The tray of a plug-in server power supply carries every other piece and earths the case. Sizes in mm from its lower left front corner: x right, y back, z up.
- Floor, front and right side of an 80×195×40 case that slides in a bay; a 1 mm cover closes the rest, and the inlet's opening from above.
- Fan 40×40×28 behind the front, centre x 22.5, z 20, holes 32 apart; pockets in its left side at z 5.5–13.5 and 26.5–34.5.
- Handle on the fan's right-hand holes: 100 N pull.
- Inlet opening 20×27.5, centre x 57.5, z 20: 50 N.
- 3 mm lights: x 72.6, z 20.5, 28, 35.5. Their card's post, 4.2 across: right side, y 15.5, z 23, screwed from the left.
- Latch spring riveted inside the right side at y 50 and 58, z 12.5; catch at y 4–12; its arm swings 3.2 inward through the front.
- Board posts, 4.2 across: (8.2 and 71, 38.5 and 187), (21, 83), (44.5, 153). Earth stud M4: (50, 24).
- 200,000 a year.

The front must pass a 100 N pull into the floor, yet the fan is as high as the case and cuts the floor away beneath it. So I fold floor, front and right wall from one 1 mm galvanised sheet, in a progressive die. The front's bend starts at x = 42, only 3.5 mm from the handle.

Left of that the front is free, so an ear folds back inside the cover's left wall. Two screws 22 mm apart keep it from turning, and their collars stand in the fan's pockets. The left flange's nose rests in a notch of the ear and carries the floor's corner. A second ear ties the front to the right wall against the plug's force.

Collars drawn from the sheet give 2 mm of thread. A 1 mm deep pad sinks the rivet heads below the sliding face. The front's slot ends at x = 75 and stops the latch arm. Reliefs 1 mm wide free the bend ends.

The model, in CadQuery:

```python
"""Base."""

import math

import cadquery as cq

WIDTH, LENGTH, HEIGHT = 80, 195, 40
SHEET, BEND_R = 1, 0.8
OUTER_R = BEND_R + SHEET
RELIEF = 1  # width of a bend relief
CLEAR = OUTER_R + SHEET  # from an outer face to the end of a relief
PLAY = 0.2
FAN_BAY = (43, 29.5)  # the fan is as high as the case, so top and floor are cut away round it
SCREW_BAY = (35, 32)  # room behind the fan for the handle screws
FLOOR_X = 42  # the floor reaches under the fan's round corner and takes the handle's pull there
EAR_Y = 21
EAR_Z = (3, 36.5)
LEFT_RIM = 15
NOSE_Y, NOSE_Z, NOSE_PLAY, SEAM = 17.5, (13.3, 16.7), 0.3, 0.5  # the left flange's nose lies in a notch of the ear and carries the floor's corner
DRIVER_HOLE = 6.5  # in the ear, for the lights' screwdriver
LEFT_SCREWS = [(17, 9), (17, 31)]  # both hold the ear, so that the handle can't turn it
RIGHT_SCREWS, REAR_SCREW = [(y, 34) for y in (75, 180)], (185, 10)
BRACE_Y, BRACE_TOP, BRACE_SCREW = 11.5, 29, (7.5, 24)  # ear that ties the panel to the right wall against the plug's force
M3 = 3
M3_CLEAR = 3.2
COLLAR_H = 1
SINK_D = 5.2
SINK_CONE = 120
FAN = 40
FAN_PITCH = 32
FAN_X, MID_Z = 22.5, HEIGHT / 2
FAN_ZS = (MID_Z - FAN_PITCH / 2, MID_Z + FAN_PITCH / 2)
FAN_SCREW_X, HANDLE_X = FAN_X - FAN_PITCH / 2, FAN_X + FAN_PITCH / 2
FAN_SCREW_HOLE = 4.2
GRILLE_D, GRILLE_SQUARE, HUB_D, SPOKE_W, WINDOW_R = 40, 37, 24.6, 2.2, 2
DOME_D, DOME_H = 20, 1.5  # the hub is embossed within its rim and the spokes stay flat
INLET_X = 57.5
INLET_CUT = (20, 27.5)
INLET_L, INLET_R = INLET_X - INLET_CUT[0] / 2, INLET_X + INLET_CUT[0] / 2
LIP_Z = MID_Z + INLET_CUT[1] / 2
STEP_X, STEP_Z = 44, 35  # step in the panel's top edge beside the lip
LEAF_T, LEAF_R, LEAF_Z, LEAF_PLAY = 0.8, 1.2, (6.5, 18.5), 0.4
ROOT_Y = 44
ROOT_PAD = 1
RIVETS_Y, RIVET_HOLE, LEAF_MID = (6, 14), 2.1, sum(LEAF_Z) / 2
PAD = (16, 8, 2)
CATCH_Y = (4, 12)
LEAF_STOP_X = 75  # end of the panel's slot
LED_X = 72.6
LED_ZS = (35.5, 28, 20.5)
LED_HOLE = 3.4
LIGHT_POST = (15.5, 23)
CHOKE_POST, CORE_POST = (21, 83), (44.5, 153)  # beside the two heaviest parts
POSTS, POST_D = [(x, y) for y in (38.5, 187) for x in (8.2, 71)] + [CHOKE_POST, CORE_POST], 4.2  # holes for the self-clinching standoffs
EARTH_AT = (50, 24)
STUD_D = 4


def rectangle(us, vs, r):
    return [(us[0], vs[0], r), (us[1], vs[0], r), (us[1], vs[1], r), (us[0], vs[1], r)]


RIGHT_BEND = WIDTH - OUTER_R
LEFT_BEND = SHEET + OUTER_R
TOP_BEND = HEIGHT - OUTER_R
PANEL_BEND_X, PANEL_X, PANEL_TOP = (FLOOR_X, WIDTH - CLEAR), WIDTH - SHEET - PLAY, HEIGHT - SHEET
BRACE_BEND, SLOT_Z = RIGHT_BEND - SHEET, (LEAF_Z[0] - LEAF_PLAY, LEAF_Z[1] + LEAF_PLAY)
FLOOR_FRONT = [(LEFT_BEND, FAN_BAY[1]), (SCREW_BAY[0], FAN_BAY[1], 0.5), (*SCREW_BAY, 0.5), (PANEL_BEND_X[0], SCREW_BAY[1], 1), (PANEL_BEND_X[0], OUTER_R)]
FLOOR_CORNER = [(PANEL_BEND_X[1], OUTER_R), (PANEL_BEND_X[1], CLEAR), (RIGHT_BEND, CLEAR)]
FLOOR_REAR = [(RIGHT_BEND, LENGTH), (LEFT_BEND, LENGTH)]
PANEL_LOW = [(PANEL_BEND_X[0], OUTER_R), (FLOOR_X, OUTER_R + PLAY), (FLOOR_X - RELIEF, OUTER_R + PLAY), (FLOOR_X - RELIEF, 0, 0.5), (LEFT_BEND, 0, 1.5), (LEFT_BEND, EAR_Z[0])]
PANEL_HIGH = [
    (LEFT_BEND, EAR_Z[1]), (LEFT_BEND, HEIGHT, 3), (FAN_BAY[0] - PLAY, HEIGHT), (FAN_BAY[0] - PLAY, PANEL_TOP), (STEP_X, PANEL_TOP), (STEP_X, STEP_Z, 0.5),
    (INLET_L, STEP_Z, 0.5), (INLET_L, HEIGHT - LIP_Z, 1), (INLET_R, HEIGHT - LIP_Z, 1), (INLET_R, PANEL_TOP, 0.5), (PANEL_X, PANEL_TOP, 1),
    (PANEL_X, BRACE_TOP + RELIEF, 0.5), (BRACE_BEND - SHEET, BRACE_TOP + RELIEF), (BRACE_BEND - SHEET, BRACE_TOP), (BRACE_BEND, BRACE_TOP)]  # relief at the ear
PANEL_SLOT = [(BRACE_BEND, SLOT_Z[1]), (LEAF_STOP_X, SLOT_Z[1], 0.4), (LEAF_STOP_X, SLOT_Z[0], 0.4), (PANEL_X, SLOT_Z[0], 0.5),
              (PANEL_X, CLEAR, 0.5), (PANEL_BEND_X[1], CLEAR), (PANEL_BEND_X[1], OUTER_R)]
BRACE = [(OUTER_R, BRACE_TOP), (BRACE_Y, BRACE_TOP, 1), (BRACE_Y, SLOT_Z[1], 1), (OUTER_R, SLOT_Z[1])]
EAR_NOTCH = rectangle((EAR_Y, NOSE_Y - SEAM), (NOSE_Z[0] - NOSE_PLAY, NOSE_Z[1] + NOSE_PLAY), 0.5)
EAR = [(OUTER_R, EAR_Z[0]), (EAR_Y, EAR_Z[0], 1), *EAR_NOTCH, (EAR_Y, EAR_Z[1], 1), (OUTER_R, EAR_Z[1])]
RIGHT_WALL = [(CLEAR, OUTER_R), (CLEAR, CLEAR), (0, CLEAR, 0.5), (0, TOP_BEND, 1), (LENGTH, TOP_BEND, 1), (LENGTH, OUTER_R)]
NOSE = [(FAN_BAY[1], NOSE_Z[1], 0.5), (NOSE_Y, NOSE_Z[1], 0.5), (NOSE_Y, NOSE_Z[0], 0.5), (EAR_Y + SEAM, NOSE_Z[0], 0.5), (EAR_Y + SEAM, EAR_Z[0], 1)]
LEFT_FLANGE = [(LENGTH, OUTER_R), (LENGTH, LEFT_RIM, 1), (FAN_BAY[1], LEFT_RIM, 0.5), *NOSE, (FAN_BAY[1], EAR_Z[0], 0.5), (FAN_BAY[1], OUTER_R)]
CATCH_WINDOW = rectangle((CATCH_Y[0] - 0.5, CATCH_Y[1] + 0.5), (SLOT_Z[0], LEAF_Z[0] + LEAF_R + LEAF_T + LEAF_PLAY), 0.4)
PAD_AT = (ROOT_Y + sum(RIVETS_Y) / 2, LEAF_MID)


def outline(corners):
    """A face from corners, rounded where they have a radius."""
    face = cq.Sketch().polygon([c[:2] for c in corners + corners[:1]])
    for u, v, r in (c for c in corners if len(c) == 3):
        face = face.vertices(cq.selectors.NearestToPointSelector((u, v, 0))).fillet(r).reset()
    return face


def bend(start, end, u, v, r=BEND_R, t=SHEET):
    """A right-angle bend about the line from start to end, between the faces that look along u and v."""
    start, end = cq.Vector(start), cq.Vector(end)
    middle = math.sqrt(0.5)
    return (
        cq.Workplane(cq.Plane((start + end) / 2, u, cq.Vector(u).cross(cq.Vector(v))))
        .moveTo(r, 0)
        .lineTo(r + t, 0)
        .threePointArc(((r + t) * middle, (r + t) * middle), (0, r + t))
        .lineTo(0, r)
        .threePointArc((r * middle, r * middle), (r, 0))
        .close()
        .extrude((end - start).Length / 2, both=True)
    )


def grille_windows():
    """The four openings between hub, rim and spokes, about the fan's axis, with the spokes along x and y."""
    return (
        cq.Sketch()
        .circle(GRILLE_D / 2)
        .rect(GRILLE_SQUARE, GRILLE_SQUARE, angle=45, mode="i")
        .circle(HUB_D / 2, mode="s")
        .rect(2 * FAN, SPOKE_W, mode="s")
        .rect(SPOKE_W, 2 * FAN, mode="s")
        .vertices()
        .fillet(WINDOW_R)
        .reset()
    )


# floor
floor = (
    cq.Workplane("XY")
    .placeSketch(outline(FLOOR_FRONT + FLOOR_CORNER + FLOOR_REAR))
    .extrude(SHEET)
    .pushPoints(POSTS)
    .circle(POST_D / 2)
    .cutBlind(SHEET)
    .pushPoints([EARTH_AT])
    .circle(STUD_D / 2)
    .cutBlind(SHEET)
)

# end panel
grille = (
    cq.Workplane("XZ", origin=(FAN_X, 0, MID_Z))
    .transformed(rotate=(0, 0, 45))
    .placeSketch(grille_windows())
    .extrude(-SHEET)
)
panel = cq.Workplane("XZ").placeSketch(outline(PANEL_LOW + PANEL_HIGH + PANEL_SLOT)).extrude(-SHEET).cut(grille)
for d, places in ((FAN_SCREW_HOLE, [(FAN_SCREW_X, z) for z in FAN_ZS]), (M3_CLEAR, [(HANDLE_X, z) for z in FAN_ZS]), (LED_HOLE, [(LED_X, z) for z in LED_ZS])):
    panel = panel.pushPoints(places).circle(d / 2).cutBlind(-SHEET)

# raised hub
dome, hollow = (
    cq.Solid.makeCone(DOME_D / 2 + DOME_H, DOME_D / 2, DOME_H, cq.Vector(FAN_X, y, MID_Z), cq.Vector(0, -1, 0))
    for y in (0, SHEET)
)
panel = panel.union(dome).cut(hollow)

# inside the cover's left wall
left = cq.Workplane("YZ", origin=(SHEET, 0, 0))
ear = left.placeSketch(outline(EAR)).extrude(SHEET).pushPoints([LIGHT_POST]).circle(DRIVER_HOLE / 2).cutBlind(SHEET)
left_flange = cq.Workplane("YZ", origin=(SHEET, 0, 0)).placeSketch(outline(LEFT_FLANGE)).extrude(SHEET)

# inside the right wall
brace = cq.Workplane("YZ", origin=(WIDTH - SHEET, 0, 0)).placeSketch(outline(BRACE)).extrude(-SHEET)

base = floor.union(panel).union(ear).union(left_flange).union(brace)

# tapped collars
for x, places, depth in ((SHEET, [*LEFT_SCREWS, REAR_SCREW], SHEET + COLLAR_H), (WIDTH - SHEET, [BRACE_SCREW], -SHEET - COLLAR_H)):
    collars = cq.Workplane("YZ", origin=(x, 0, 0)).pushPoints(places).circle((M3 + SHEET) / 2).extrude(depth)
    threads = cq.Workplane("YZ", origin=(x, 0, 0)).pushPoints(places).circle(M3 / 2).extrude(depth)
    base = base.union(collars).cut(threads)

# right wall
catch_window = cq.Workplane("YZ", origin=(WIDTH, 0, 0)).placeSketch(outline(CATCH_WINDOW)).extrude(-SHEET)
right_wall = (
    cq.Workplane("YZ", origin=(WIDTH, 0, 0))
    .placeSketch(outline(RIGHT_WALL))
    .extrude(-SHEET)
    .cut(catch_window)
    .pushPoints([LIGHT_POST])
    .circle(POST_D / 2)
    .cutBlind(-SHEET)
)
base = base.union(right_wall)

# pad for the leaf, which sinks the rivet heads
pad, recess = (
    cq.Workplane("YZ", origin=(x - ROOT_PAD, *PAD_AT))
    .placeSketch(cq.Sketch().rect(PAD[0], PAD[1]).vertices().fillet(PAD[2]).reset())
    .extrude(ROOT_PAD, taper=-45)
    for x in (WIDTH - SHEET, WIDTH)
)
base = base.union(pad).cut(recess)

base = (
    base.copyWorkplane(cq.Workplane("YZ", origin=(WIDTH, 0, 0)))
    .pushPoints([(ROOT_Y + y, LEAF_MID) for y in RIVETS_Y])
    .hole(RIVET_HOLE, 2 * SHEET + ROOT_PAD)
    .pushPoints([*RIGHT_SCREWS, BRACE_SCREW])
    .cskHole(M3_CLEAR, SINK_D, SINK_CONE, SHEET)
)

base = (
    base.union(bend((PANEL_BEND_X[0], OUTER_R, OUTER_R), (PANEL_BEND_X[1], OUTER_R, OUTER_R), (0, -1, 0), (0, 0, -1)))
    .union(bend((LEFT_BEND, OUTER_R, EAR_Z[0]), (LEFT_BEND, OUTER_R, EAR_Z[1]), (0, -1, 0), (-1, 0, 0)))
    .union(bend((BRACE_BEND, OUTER_R, SLOT_Z[1]), (BRACE_BEND, OUTER_R, BRACE_TOP), (0, -1, 0), (1, 0, 0)))
    .union(bend((LEFT_BEND, FAN_BAY[1], OUTER_R), (LEFT_BEND, LENGTH, OUTER_R), (-1, 0, 0), (0, 0, -1)))
    .union(bend((RIGHT_BEND, CLEAR, OUTER_R), (RIGHT_BEND, LENGTH, OUTER_R), (1, 0, 0), (0, 0, -1)))
)

result = base
```
